- Two of these stand on a cleaning robot's upper frame and hold up the cross tube that supports the rear of its hood.
- Datum: the top face of a frame rail of 20 mm steel box tube. The two rails lie 510 mm apart.
- The cross tube, 20 × 20 mm, meets the post's inner face with its axis 184 mm above the datum.
- An electrical connector is fixed to the same inner face by two welded bosses, 14 mm in diameter, at 97 and 161 mm.
- Load: 300 N fore and aft at the cross tube when someone leans on the hood, shared by the pair.
- Indoors, in damp air. 200 a year.

The load is a push at the top of a short mast: 150 N × 184 mm = 28 N m at the foot. Box tube of 20 × 20 × 1.5 mm in S235 takes that at about 45 MPa. It has the same width as the rail and the cross tube, so all faces are flush for welding, and the bosses find a flat seat.

The post is a plain sawn length of 194 mm, which brings its end level with the top of the cross tube. It needs no holes. The upper end stays open, so air can escape while the foot is welded, and no vent has to be drilled. Powder coating follows once the frame is complete.

The part in FreeCAD (millimetres):

```python
"""Hoop post."""

import FreeCAD as App
import Part
from FreeCAD import Vector

TUBE = 20
TUBE_WALL = 1.5
TOP_RAIL_Z = 796
HOOP_Z = 990


def rounded_bar(w, h, length, radius):
    bar = Part.makeBox(w, h, length, Vector(-w / 2, -h / 2, 0))
    upright = [e for e in bar.Edges if abs(e.Vertexes[0].Z - e.Vertexes[1].Z) > length / 2]
    return bar.makeFillet(radius, upright)


w = TUBE
h = TUBE
wall = TUBE_WALL
length = HOOP_Z - TOP_RAIL_Z

tube = rounded_bar(w, h, length, wall + 1)
tube = tube.cut(rounded_bar(w - 2 * wall, h - 2 * wall, length, 1))

result = tube
Part.show(result)
```
